The front of a track beam is split into two cheeks by the notch for its idler wheel. In a turn, 17 kN of side thrust tries to spread them. Design the piece that joins the cheeks from below.

Positions are forward of the middle roller:
- two steel strips, 20 mm deep, run along the underside of the beam with 105 mm between them;
- the first roller's rim reaches 531 mm;
- the idler wheel, 25 mm thick, comes back to 576 mm at the beam's underside;
- its axle, where the thrust enters the cheeks, normally stands at 787.5 mm;
- the beam's floor is notched 64 mm wide from 565 mm, and 106 mm wide from 620 mm forward;
- the track's guide horns pass 70 mm below the beam.

It works in mud and gets no maintenance. Sixty a year.

There are only 45 mm between roller and wheel, so a straight bar would be narrow and would meet each strip over a short length. I make a U instead: a web behind the wheel with two legs running forward beside it.

It is laser-cut from 20 mm S355, as deep as the strips, and fills the 105 mm between them. It runs from 535.5 to 620 mm, which gives 84.5 mm of seam on each side. The web is 29.5 mm wide: 17 kN of direct pull on 590 mm² is 29 MPa. Most of the duty is bending, so the 64 mm notch has 30 mm corner radii. The thrust acts 237 mm ahead of the web's middle and makes 4.0 kNm; the web alone, with 2,900 mm³ and a yield point of 345 MPa, bears 1.0 kNm. The tie therefore can't hold the cheeks by itself: the beam's roof and floor and the two strips must take at least three quarters, and the whole nose must be calculated as one frame before the tie is made. The wheel keeps about 11 mm from the web at its middle and 8 mm at its edges, where the corner radii come closer, and the roller about 4.5 mm. Milled 12 mm bevels along the lower outer edges let the seams to the strips go deep.

CAD program (CadQuery, mm):

```python
"""Nose tie, drawn upside down: z = 0 lies against the beam's underside and +z points down.

Forward is -y; y = 0 is the rear edge, 535.5 forward of the middle roller.
"""

import cadquery as cq

PITCH = 52.5
ROLLERS, ROLLER_PITCH = 5, 4.5 * PITCH
ROLLER_YS = [(k - ROLLERS // 2) * ROLLER_PITCH for k in range(ROLLERS)]
ROLLER_STRIP_GAP = 105
ROLLER_WINDOW = (104, 126)
NOTCH_W = 64
NOTCH_END = -565
NOTCH_R = 30
HUB_NOTCH_END = -620
TIE_REAR, TIE_T, TIE_BEVEL = ROLLER_YS[0] - ROLLER_WINDOW[1] / 2, 20, 12
TIE_W, TIE_L = ROLLER_STRIP_GAP, TIE_REAR - HUB_NOTCH_END

notch = (
    cq.Workplane("XY", origin=(0, NOTCH_END - TIE_REAR - TIE_L, 0))
    .box(NOTCH_W, 2 * TIE_L, TIE_T, centered=(True, True, False))
    .edges("|Z")
    .fillet(NOTCH_R)
)

tie = (
    cq.Workplane("XY", origin=(0, -TIE_L / 2, 0))
    .box(TIE_W, TIE_L, TIE_T, centered=(True, True, False))
    .faces(">Z")
    .edges("|Y")
    .chamfer(TIE_BEVEL)  # for the seams to the roller strips
    .cut(notch)
)

result = tie
```
